In a hydraulic breaker hammer this part keeps the oil below it, at up to 200 bar, apart from nitrogen at 15 bar above it, while the piston's 95 mm upper end slides through. It is clamped between two blocks 200 mm square, each with a 150 mm socket 12.5 mm deep, by four M30 bolts at 72 mm to both sides of the axis; the blocks stand 206 mm apart, and 12 mm pins at (−38, −82) mm clock them. Leaked oil leaves through a 12 mm passage in the lower block at (38, 82) mm, where an O-ring in an 18 mm seat in that block seals the joint. At rest the piston's end is 137 mm above the lower joint, it rises by up to 146 mm, and its shoulder may then strike this part from below; 40 are needed a year.

The part is a square block with a row of grooves, each doing one job as the oil climbs. First comes a drain groove, which leads leakage to the passage at the return line's low pressure. Then follow a buffer ring against pressure peaks, a seal facing the oil and a seal facing the gas. The bore is 95.16 mm, so the piston runs clear and only the seals touch.

Above 120 mm the bore opens to 120 mm diameter. That part needs no seal and adds room for nitrogen.

Spigots of 149.94 mm, 12 mm long, centre the block in both neighbours, and each carries an O-ring. The bolts pass through 31 mm holes.

The steel is 16MnCr5, sawn, bored and drilled while soft, then case-hardened and ground. The hard skin lets the lower spigot's face stop the piston's shoulder without mushrooming, and the tough core stands the shock.

The model, in CadQuery:

```python
"""Seal retainer."""

import math
import cadquery as cq

DRAIN_THREAD = (10, 1, 9)
PLUG_SEAT_D, PLUG_SEAT_DEPTH = 18, 1  # spot faces to DIN 3852
CELL_W, CELL_R, TIE_AT, TIE_D = 200, 20, 72, 30
RETAINER_L = 206
SPIGOT_D = 150
SPIGOT_L = 12
KNOCK_PIN_AT, KNOCK_PIN, LEAK_WAY_AT, LEAK_WAY_D = (-38, -82), (12, 30), (38, 82), 12
RAM_D = (100, 110, 95)
CELL_HALF = CELL_W / 2


def turned(profile):
    """A solid turned about Z from its (r, z) half section."""
    return cq.Workplane("XZ").polyline(profile).close().revolve(360, (0, 0, 0), (0, 1, 0))


def groove(r, root, start, end):
    return [(r, start), (root, start), (root, end), (r, end)]


def drill(at, along, d, depth, mouth=None):
    """A drilled hole; depth counts to the end of its full diameter."""
    r = d / 2
    tool = turned([(0, -1), *(mouth or [(r, -1)]), (r, depth), (0, depth + 0.6 * r)])
    return cq.Workplane(obj=tool.val().moved(cq.Plane(origin=at, normal=along).location))


def tap(at, along, size, length, depth):
    """A tapped hole; size is (major diameter, pitch, tap drill)."""
    major, _, core = size
    return drill(at, along, core, depth, [(major / 2, -1), (major / 2, length), (core / 2, length)])


def spigot(z, way):
    """Centres a block in the next one and carries an O-ring; listed from the joint outward."""
    r = SPIGOT_D / 2 - 0.03
    end = z + SPIGOT_L * way
    return turned([
        (0, z), (r, z),
        *groove(r, SPIGOT_D / 2 - 2.4, z + 3.5 * way, z + 7.5 * way),
        (r, end - 1.5 * way), (r - 1.5, end), (0, end),
    ])


GAS_R = RAM_D[2] / 2 + 0.08
GAS_BUFFER_Z, GAS_SEAL_Z, GAS_SEAL_D, RETAINER_LAND_L = 38, (50, 80), 110, 120
BUFFER_RING_L = 6
LEAK_GROOVE_W = 12
RETAINER_LEAK = (26, 54)
CHAMBER_R = 60

leak_z, leak_root = RETAINER_LEAK
bore = turned([
    (0, -SPIGOT_L),
    (GAS_R + 1.5, -SPIGOT_L), (GAS_R, -SPIGOT_L + 1.5),  # a lead-in at the mouth of the bore
    *groove(GAS_R, leak_root, leak_z - LEAK_GROOVE_W / 2, leak_z + LEAK_GROOVE_W / 2),
    *groove(GAS_R, GAS_SEAL_D / 2, GAS_BUFFER_Z, GAS_BUFFER_Z + BUFFER_RING_L + 0.3),
    *(p for z in GAS_SEAL_Z for p in groove(GAS_R, GAS_SEAL_D / 2, z, z + 11)),
    (GAS_R, RETAINER_LAND_L), (CHAMBER_R, RETAINER_LAND_L),
    (CHAMBER_R, RETAINER_L + SPIGOT_L), (0, RETAINER_L + SPIGOT_L),
])

block = (
    cq.Workplane("XY")
    .box(CELL_W, CELL_W, RETAINER_L, centered=(True, True, False))
    .edges("|Z").fillet(CELL_R)
    .union(spigot(0, -1))
    .union(spigot(RETAINER_L, 1))
    .cut(bore)
)

# Tie rod holes
ties = (
    cq.Workplane("XY", origin=(0, 0, -1))
    .rarray(2 * TIE_AT, 2 * TIE_AT, 2, 2)
    .circle((TIE_D + 1) / 2)
    .extrude(RETAINER_L + 2)
)
block = block.cut(ties)

# For the pins that clock each block to the next
for z, way in ((0, 1), (RETAINER_L, -1)):
    block = block.cut(drill((*KNOCK_PIN_AT, z), (0, 0, way), KNOCK_PIN[0], KNOCK_PIN[1] / 2 + 1))

# A plugged cross hole into the drain groove, and the way along the block from it to the lower end
x = LEAK_WAY_AT[0]
cross_depth = round(CELL_HALF - math.sqrt((leak_root - 1) ** 2 - x ** 2))
plug_seat = (
    cq.Workplane("XZ", origin=(x, CELL_HALF, leak_z))
    .circle(PLUG_SEAT_D / 2)
    .extrude(PLUG_SEAT_DEPTH)
)
block = (
    block
    .cut(plug_seat)
    .cut(tap((x, CELL_HALF - PLUG_SEAT_DEPTH, leak_z), (0, -1, 0), DRAIN_THREAD, 10, cross_depth - PLUG_SEAT_DEPTH))
    .cut(drill((*LEAK_WAY_AT, 0), (0, 0, 1), LEAK_WAY_D, leak_z + 5))
)

result = block
```
